The cylinder of our air gripper needs a lid. Datum: bore axis on the body's deck, x along the recess, z outward, mm.

The lid sits in a recess 30 long and 4 deep, open front and back over the body's 28. A robot plate lies across the recess at z 4 and must rest on the body alone.

Below: a 22 bore at 8 bar, whose piston stops against the lid with 278 N. Its 12 mm crown rises to z 2 there. A gasket 25.8 across, 0.5 thick in a pocket 0.4 deep in the deck, surrounds the bore, with eyes round two 2 mm air risers at x ±12, y 6.9. The right riser must feed the bore, the left must not. Both must also reach the plate, through openings that take M3 plugs.

The deck has M3 threads at ±8.3/±11.1 for button head screws, their heads 5.5 across and 1.65 high, and a 2 mm pin standing 2 high at 12.8/−7.8.

Yearly need: 2,000.

The air lifts the lid with about 0.8 x 523 = 420 N over the gasket's disc, or 105 N on each of four M3 screws. 6061-T6 is ample for that. It is milled from flat bar in two set-ups and anodised.

At 29.8 x 28 x 3.9 mm it drops into the recess and stays 0.1 mm below the robot plate. The screw heads sink into pockets 2 mm deep, open at front and back so that a cutter runs straight in; 1.9 mm of metal remains under them.

A dish 16 mm across and 2.3 mm deep clears the piston's crown by 0.3 mm and leaves a 1.6 mm roof. The flat ring round it is the piston's stop. A channel 2 x 0.8 mm joins the right riser to the dish, so air enters even with the piston against the lid.

The pin's hole is 2.1 mm wide and 2.4 mm deep. Being off-centre, it allows one position only.

CAD program (CadQuery, mm):

```python
"""Cover."""

from math import atan2, degrees, hypot
import cadquery as cq

M2, M3, M4, M5 = 2, 3, 4, 5
PITCH = {M2: 0.4, M3: 0.5, M4: 0.7, M5: 0.8}
TAP_DRILL = {d: d - pitch for d, pitch in PITCH.items()}
MOUTH = 0.25  # chamfer of a hole's mouth
EDGE = 0.3  # broken edges and lead-ins
DEPTH = 28
RECESS_LENGTH, RECESS_DEPTH = 30, 4
RISER_X, RISER_Y = 12, 6.9  # M3 hose-free ports
RISER_R, RISER_ANGLE = hypot(RISER_X, RISER_Y), degrees(atan2(RISER_Y, RISER_X))
RISER_THREAD = 3.4
COVER_LENGTH, COVER_THICK = RECESS_LENGTH - 0.2, RECESS_DEPTH - 0.1  # the ledges bear on the robot, not the cover
COVER_SCREW_X, COVER_SCREW_Y = 8.3, 11.1
SCREW_POCKET_WIDTH, SCREW_POCKET_DEPTH = 6.6, 2
M3_CLEAR = 3.4
DISH_D, DISH_DEPTH = 16, 2.3  # room for the piston's crown
CHANNEL_WIDTH, CHANNEL_DEPTH = 2, 0.8  # from the right riser into the dish
PIN_AT = (12.8, -7.8)
PIN_CLEAR = 2.1
PIN_CLEAR_DEPTH = 2.4


def pair(x, y):
    return [(-x, y), (x, y)]


def corners(x, y):
    return [(-x, -y), (x, -y), (x, y), (-x, y)]


def tapped_hole(d, thread, drilled):
    """What drill, tap and countersink take out below z = 0."""
    return (
        cq.Workplane("XZ")
        .polyline([
            (0, 0),
            (d / 2 + MOUTH, 0),
            (d / 2, -MOUTH),
            (d / 2, -thread),
            (TAP_DRILL[d] / 2, -thread),
            (TAP_DRILL[d] / 2, -drilled),
            (0, -drilled),
        ])
        .close()
        .revolve(360, (0, 0, 0), (0, 1, 0))
    )


port = tapped_hole(M3, RISER_THREAD, COVER_THICK)
cover = cq.Workplane("XY").box(COVER_LENGTH, DEPTH, COVER_THICK, centered=(True, True, False))

# Screw pockets, open to the front and the back
cover = (
    cover.faces(">Z").workplane(origin=(0, 0, 0))
    .pushPoints(corners(COVER_SCREW_X, DEPTH / 2))
    .slot2D(DEPTH - 2 * COVER_SCREW_Y + SCREW_POCKET_WIDTH, SCREW_POCKET_WIDTH, 90)
    .cutBlind(-SCREW_POCKET_DEPTH)
    .pushPoints(corners(COVER_SCREW_X, COVER_SCREW_Y))
    .hole(M3_CLEAR)
)

# Underside: dish, air channel and the pin's hole
cover = (
    cover.copyWorkplane(cq.Workplane("XY"))
    .pushPoints([(0, 0)])
    .circle(DISH_D / 2)
    .cutBlind(DISH_DEPTH)
    .pushPoints([(RISER_X / 2, RISER_Y / 2)])
    .slot2D(RISER_R + CHANNEL_WIDTH, CHANNEL_WIDTH, RISER_ANGLE)
    .cutBlind(CHANNEL_DEPTH)
    .copyWorkplane(cq.Workplane(cq.Plane((*PIN_AT, 0), (1, 0, 0), (0, 0, -1))))
    .pushPoints([(0, 0)])
    .cskHole(PIN_CLEAR, PIN_CLEAR + 2 * EDGE, 90, PIN_CLEAR_DEPTH)
)

# Hose-free ports
for x, y in pair(RISER_X, RISER_Y):
    cover = cover.cut(port.translate((x, y, COVER_THICK)))

result = cover
```
